Every slot of a servo motor's stator needs insulation between its steel and two coils at 200 V and 130 °C. The stack is 45 mm long. Seen from the motor's axis, a slot has a flat floor 3.7 mm wide at 34.45 mm, facets square to the teeth at 33.75 mm on both sides of it, flanks at 15° to its middle line along 6 mm teeth, tooth shoes from 22.5 mm inwards, and a 2.5 mm mouth that opens into the bore at 21.5 mm; its corners have a 0.5 mm radius. An insulator at each end continues the same opening for 2.6 mm and then has a ledge. A winding needle 1.5 mm wide travels through the mouth, and the insulation must guard the wire there too. Twelve slots a motor make 240,000 pieces a year.

Slot space belongs to copper, so the insulation must be thin: 0.25 mm polyester film faced with aramid paper, which makes it class F. It is die-cut flat and folded hot, with eight folds that follow the slot.

The length is 50 mm. That puts 2.5 mm beyond the steel at each end as a creepage path, and leaves 0.1 mm to each ledge, which then keeps the liner from creeping out while the needle works.

The film does not stop under the tooth shoes but turns out along both sides of the mouth. The wire therefore never meets a punched edge. This narrows the mouth from 2.5 to 2.0 mm, so the needle has 0.25 mm on each side. The edges end at a radius of about 21.6 mm, just short of the bore, so they stay out of the rotor's air gap.

The part in FreeCAD (millimetres):

```python
"""Slot liner."""

import math
import FreeCAD as App
import Part
from FreeCAD import Vector

SLOTS = 12
SHEETS = 90
SHEET_T = 0.5
STACK_L = SHEETS * SHEET_T
SLOT_PITCH = 360 / SLOTS
STATOR_ID = 43
TOOTH_W, SHOE_X, YOKE_X = 6, 22.5, 33.75  # x runs along a tooth
SLOT_MOUTH, SLOT_FLOOR, SLOT_R = 2.5, 34.45, 0.5  # the lined mouth is 2 wide, for a winding needle of 1.5
LINER_T, LINER_OUT, LINER_EDGE = 0.25, 2.5, STATOR_ID / 2 + 0.05  # it stands out of the stack and lines the mouth down to the bore
LINER_L = STACK_L + 2 * LINER_OUT


def turned(point, degrees):
    """A point of the plane, turned about the origin."""
    c, s = math.cos(math.radians(degrees)), math.sin(math.radians(degrees))
    return (point[0] * c - point[1] * s, point[0] * s + point[1] * c)


def slot_corners(mouth_x):
    """The corners of the slot that lies along x, from mouth_x on one side of its mouth round to the other."""
    half = math.radians(SLOT_PITCH / 2)
    shoe_tip = SHOE_X * math.tan(half) - SLOT_MOUTH / 2 / math.cos(half)
    floor_end = (SLOT_FLOOR - YOKE_X * math.cos(half)) / math.sin(half)
    on_tooth = ((SHOE_X, shoe_tip), (SHOE_X, TOOTH_W / 2), (YOKE_X, TOOTH_W / 2), (YOKE_X, floor_end))
    flank = [(mouth_x, -SLOT_MOUTH / 2), *[turned(p, -SLOT_PITCH / 2) for p in on_tooth]]
    return [*flank, *[(x, -y) for x, y in reversed(flank)]]


def rounded_path(corners, radius, inset):
    """The edges of an open path with rounded corners, set off to its left by inset."""
    points = [Vector(x, y, -LINER_L / 2) for x, y in corners]
    ways = [(b - a).normalize() for a, b in zip(points, points[1:])]

    def left(way):
        return Vector(-way.y, way.x, 0) * inset

    edges = []
    start = points[0] + left(ways[0])
    for corner, way_in, way_out in zip(points[1:], ways, ways[1:]):
        half_turn = way_in.getAngle(way_out) / 2
        reach = radius * math.tan(half_turn)
        depth = radius * (1 / math.cos(half_turn) - 1)  # from the sharp corner to the middle of the arc
        arc_start = corner - way_in * reach + left(way_in)
        arc_mid = corner + (way_out - way_in).normalize() * depth + left((way_in + way_out).normalize())
        arc_end = corner + way_out * reach + left(way_out)
        edges.append(Part.LineSegment(start, arc_start).toShape())
        edges.append(Part.Arc(arc_start, arc_mid, arc_end).toShape())
        start = arc_end
    edges.append(Part.LineSegment(start, points[-1] + left(ways[-1])).toShape())
    return edges


corners = slot_corners(LINER_EDGE)
outer = rounded_path(corners, SLOT_R, 0)
inner = rounded_path(corners, SLOT_R, LINER_T)
first_lip = Part.makeLine(inner[0].Vertexes[0].Point, outer[0].Vertexes[0].Point)
last_lip = Part.makeLine(outer[-1].Vertexes[-1].Point, inner[-1].Vertexes[-1].Point)
profile = Part.Wire([*outer, last_lip, *reversed(inner), first_lip])
liner = Part.Face(profile).extrude(Vector(0, 0, LINER_L))

result = liner
Part.show(result)
```
